- Stiffens the top plate of a turntable's housing from below, on each of the four diagonals.
- Datum: the vertical axis and the top plate's underside.
- The top plate has a 238 mm bore, through which the drive is lowered; keep clear of it.
- The drive hangs on a screw circle of 258 mm.
- The housing wall's inner face crosses the diagonal at right angles, 276.8 mm from the axis. A 5 mm fillet weld runs in the corner between wall and top plate.
- Worst load on one rib, with the work off centre: 1.5 kN downward at the screw circle.
- Welded in place. Indoors, 800 a year.

This is a short cantilever from the wall, so its depth should grow toward the wall as the bending moment does. I cut it from 8 mm S235 by laser: 25 mm deep at the inner end and 120 mm at the wall, with a straight slope between.

Taking the 1.5 kN right at the inner end, the stress peaks near 15 MPa on the slope. Thirty millimetres out, for example, 45 N m acts on a section 47 mm deep. The rib is there for stiffness, and there is plenty in hand for the welds.

It starts at 125 mm from the axis, 6 mm behind the bore's edge, so the drive passes and there is room for a bead. The upper outer corner is snipped by 12 mm to step over the 5 mm fillet in the corner.

CAD program (build123d, mm):

```python
"""Rib, drawn lying flat: x runs outward from the vertical axis, y up from the top plate's underside, and the thickness is centred on z = 0."""

from math import sqrt
from build123d import *

BODY = 450
BODY_CLIP = 50
WALL = 6
FACET = (BODY - BODY_CLIP) / sqrt(2)  # axis to a corner facet
DECK_BORE = 238
RIB_T, RIB_INNER_H, RIB_OUTER_H, RIB_SNIPE = 8, 25, 120, 12


def outline(points, plane=Plane.XZ):
    """A closed sketch through the points."""
    with BuildSketch(plane) as sketch:
        with BuildLine():
            Polyline(*points, close=True)
        make_face()
    return sketch.sketch


RIB_IN, RIB_OUT = DECK_BORE / 2 + 6, FACET - WALL
RIB_CORNERS = [(RIB_IN, 0), (RIB_IN, -RIB_INNER_H), (RIB_OUT - 2 * RIB_SNIPE, -RIB_OUTER_H), (RIB_OUT, -RIB_OUTER_H), (RIB_OUT, -RIB_SNIPE), (RIB_OUT - RIB_SNIPE, 0)]

with BuildPart() as rib:
    extrude(outline(RIB_CORNERS, Plane.XY), RIB_T / 2, both=True)

result = rib.part
```
